Each corner of a hospital robot's base needs a smooth guard round its post, wiring and, at the rear, a hanging laser scanner.

Datum: the base's centre and the covers' mid-height. Take x sideways and y toward the cover's own end.
- End panel: outer face at y = 337.5; M5 fixings at x = 150, heights ±52.
- Side panel: outer face at x = 166.9; M4 threads at y = 90, heights ±52.
- Scanner (rear): 60 mm square, centred at x = 180, y = 245, turned 22.5°. Its scan plane, 95 mm below the datum, stays clear.
- Drive wheel (front): 250 mm diameter, x = 171 to 221, axle at y = 125, 215 mm below the datum. An edge that crosses its tread must stay within 4 mm of it, too close for a fingertip.
- Room: x to 237, y to 345, height ±90.
- Knocks from beds; wiped daily.
- 80 a year.

Four corners, 80 pieces a year: one shape that fits all of them is worth having. I fold 1.52 mm 5052 into an open shell, 176 mm high and symmetrical about its mid-height, so turning it over makes the other hand.

From the end panel it runs across a tab, a 45° face that turns bed knocks aside, and a flank at x = 231. A return wall at y = 105 leads back to a flange on the side panel. The flank clears the scanner's corner by about 10 mm.

At the front the return wall crosses the tyre. A raw sheet edge there would be a blade beside a moving wheel, so both ends of that wall are folded into round hems 7 mm thick, between x = 174 and 224. The lower hem ends 3 mm from the tyre, inside the 4 mm limit. Only one is in use, but the second keeps the part reversible. Cut edges are brushed to 0.25 mm before powder coating.

CAD program (CadQuery, mm):

```python
"""Corner cover, drawn as the right rear one: its own end lies toward -y, so the brief's y has its sign reversed here.

Turned over, it serves the left rear and right front corners; turned half round about z, the left front.

At the front its return wall stands nearly square to the tyre and 3 from it, too close for a fingertip; both ends of that wall are hemmed."""

import math
import cadquery as cq

THIN = 1.52
SHEET = 1.9
BEND_R = 2
BRUSH_BREAK = 0.25
CLEAR = {3: 3.4, 4: 4.5, 5: 5.5, 6: 6.6, 8: 9, 10: 11}
GRID = 30
HALF = GRID / 2
FRAME_X = 150
FRAME_OUT = FRAME_X + HALF
END_POST_Y = 321
END_Y = END_POST_Y + HALF
POD_H = 176
POD_X = 231
POD_EDGE_X = 130
POD_KNEE_X = 172
POD_RETURN_Y = 105
POD_TAB_R = 15
POD_SCREW_Z, POD_SCREW_Y = (-52, 52), 90
HEM_X, HEM_LEG, HEM_RELIEF = (174, 224), 7, 2  # folded inward where a cover crosses a tyre


def folded(corners, t):
    """The section of a bent sheet: one face runs through the corners, and the metal lies to its left."""
    face = [cq.Vector(*c) for c in corners]
    ways = [(b - a).normalized() for a, b in zip(face, face[1:])]
    left = [cq.Vector(-w.y, w.x) for w in ways]
    back = [p + (a + b) * (t / (1 + a.dot(b))) for p, a, b in zip(face, [left[0], *left], [*left, left[-1]])]
    section = cq.Sketch().polygon([*face, *back[::-1], face[0]])
    for p, q, a, b in zip(face[1:], back[1:], ways, ways[1:]):
        inner, outer = (q, p) if a.cross(b).z > 0 else (p, q)
        for corner, r in ((outer, BEND_R + t), (inner, BEND_R)):
            section = section.vertices(cq.selectors.NearestToPointSelector(corner.toTuple())).fillet(r).reset()
    return section


def brush_edges(sheet, t):
    """Breaks a folded sheet's cut edges on both faces, all but those of its screw holes."""
    solid = sheet.val()

    def sharp(edge):
        if edge.IsClosed() or math.isclose(edge.Length(), t, abs_tol=0.01):
            return False
        middle = edge.positionAt(0.5)
        normals = [face.normalAt(middle) for face in edge.ancestors(solid, "Face").Faces()]
        return normals[0].dot(normals[-1]) < 0.5

    return sheet.edges().filter(sharp).chamfer(BRUSH_BREAK)


brushed = True

rear, flange, nose = END_Y + 2 * THIN, FRAME_OUT + SHEET + THIN, BEND_R + THIN
section = [(POD_EDGE_X, -rear), (POD_KNEE_X, -rear), (POD_X, POD_X - POD_KNEE_X - rear), (POD_X, -POD_RETURN_Y), (flange, -POD_RETURN_Y), (flange, 10 - POD_SCREW_Y)]
cover = (
    cq.Workplane("XY", origin=(0, 0, -POD_H / 2))
    .placeSketch(folded(section, THIN))
    .extrude(POD_H)
    .faces("<X")
    .edges("|Y")
    .fillet(POD_TAB_R)
)
reliefs = (
    cq.Workplane("XZ", origin=(sum(HEM_X) / 2, -POD_RETURN_Y, 0))
    .pushPoints([(0, a * POD_H / 2) for a in (1, -1)])
    .box(HEM_X[1] - HEM_X[0] + 2 * HEM_RELIEF, 2 * (nose + THIN), 4 * THIN)
)
hems = (
    cq.Workplane("YZ", origin=(HEM_X[0], -POD_RETURN_Y - nose, 0))
    .slot2D(POD_H, 2 * nose, 90)
    .slot2D(POD_H - 2 * THIN, 2 * BEND_R, 90)
    .extrude(HEM_X[1] - HEM_X[0])
)
hem_gap = (
    cq.Workplane("YZ", origin=(HEM_X[0], -POD_RETURN_Y - 2 * nose, 0))
    .rect(2 * nose, POD_H - 2 * (nose + HEM_LEG))
    .extrude(HEM_X[1] - HEM_X[0])
)
cover = cover.cut(reliefs).union(hems.cut(hem_gap))
cover = (
    cover.copyWorkplane(cq.Workplane("XZ", origin=(0, -rear, 0)))
    .pushPoints([(FRAME_X, z) for z in POD_SCREW_Z])
    .hole(CLEAR[5], THIN)
    .copyWorkplane(cq.Workplane("YZ", origin=(flange, 0, 0)))
    .pushPoints([(-POD_SCREW_Y, z) for z in POD_SCREW_Z])
    .hole(CLEAR[4], THIN)
)
if brushed:
    cover = brush_edges(cover, THIN)

result = cover
```
